This gear turns a warehouse truck's drive unit through ±90 degrees.

- It is clamped between the gearbox below and the inner ring of a slewing bearing above, 30 mm apart.
- Gearbox: spigot 119.95 mm, eight M10 threads on a 200 mm circle, the first at 22.5 degrees.
- Bearing: bore 160 mm, same bolt pattern. The gear must centre it.
- Pinion: module 4, 17 teeth, 20 degree pressure angle, 174 mm from the steering axis.
- Steering torque: 450 N·m rated, 900 N·m peak, often at standstill.
- Open, greased, in a dusty wheel well.
- Quantity: 200 a year.

The centre distance settles the tooth count: 2 x 174 / 4 - 17 = 70 teeth, a pitch diameter of 280 mm. At peak torque a tooth carries 900 / 0.14 = 6.4 kN. Over the 30 mm face that is about 6,400 / (30 x 4 x 0.43) = 125 MPa at the root, which suits hardened 42CrMo4.

The blank is turned and the teeth are hobbed. The hob runs out freely at both faces, since nothing stands outside the root circle. The teeth are thinned by 0.2 mm for backlash.

The 120 mm bore sits on the gearbox's spigot. A 3 mm high collar on top, 159.96 mm across, centres the bearing's inner ring. Eight 11 mm holes let the M10 bolts clamp bearing, gear and gearbox together. Almost 30 mm of solid rim remains between the holes and the tooth roots.

The model, in CadQuery:

```python
"""Ring gear."""

import math
import cadquery as cq

MODULE = 4
RING_TEETH = 70
BACKLASH = 0.2
GEAR_W = 30
SLEW_INNER_PCD = 200
GEARBOX_SPIGOT = 120
SLEW_BORE = 160
SLEW_PILOT_H = 3
CLEAR = {3: 3.4, 4: 4.5, 5: 5.5, 6: 6.6, 8: 9, 10: 11, 12: 13.5, 16: 17.5, 20: 22}


def sin(angle):
    return math.sin(math.radians(angle))


def cos(angle):
    return math.cos(math.radians(angle))


def gear_outline(teeth):
    """Involute teeth, 20 degrees, the first on +x."""
    pitch = MODULE * teeth / 2
    base, tip, root = pitch * cos(20), pitch + MODULE, pitch - 1.25 * MODULE
    roll = lambda r: math.degrees(math.sqrt((r / base) ** 2 - 1) - math.acos(base / r))
    half = lambda r: 90 / teeth - math.degrees(BACKLASH / 2 / pitch) + roll(pitch) - roll(max(r, base))
    point = lambda r, angle: (r * cos(angle), r * sin(angle))
    start = max(base, root + 0.35 * MODULE)
    radii = [start + (tip - start) * k / 4 for k in range(5)]
    foot = half(start) + math.degrees(0.22 * MODULE / root)
    knee = root + 0.29 * MODULE
    profile = cq.Workplane("XY").moveTo(*point(root, -foot))
    for middle in (360 * k / teeth for k in range(teeth)):
        profile = (
            profile
            .lineTo(*point(knee, middle - half(start)))
            .lineTo(*point(start, middle - half(start)))
            .spline([point(r, middle - half(r)) for r in radii[1:]], includeCurrent=True)
            .threePointArc(point(tip, middle), point(tip, middle + half(tip)))
            .spline([point(r, middle + half(r)) for r in radii[-2::-1]], includeCurrent=True)
            .lineTo(*point(knee, middle + half(start)))
            .lineTo(*point(root, middle + foot))
            .lineTo(*point(root, middle + 360 / teeth - foot))
        )
    return profile.close()


# centres it in the slewing ring
ring_spigot = (
    cq.Workplane("XY", origin=(0, 0, GEAR_W))
    .circle(SLEW_BORE / 2 - 0.02)
    .extrude(SLEW_PILOT_H)
    .faces(">Z")
    .chamfer(0.5)
)

gear = (
    gear_outline(RING_TEETH)
    .extrude(GEAR_W)
    .union(ring_spigot)
    .faces(">Z")
    .workplane(origin=(0, 0, 0))
    .hole(GEARBOX_SPIGOT)
    .polarArray(SLEW_INNER_PCD / 2, 22.5, 360, 8)
    .hole(CLEAR[10])
)

result = gear
```
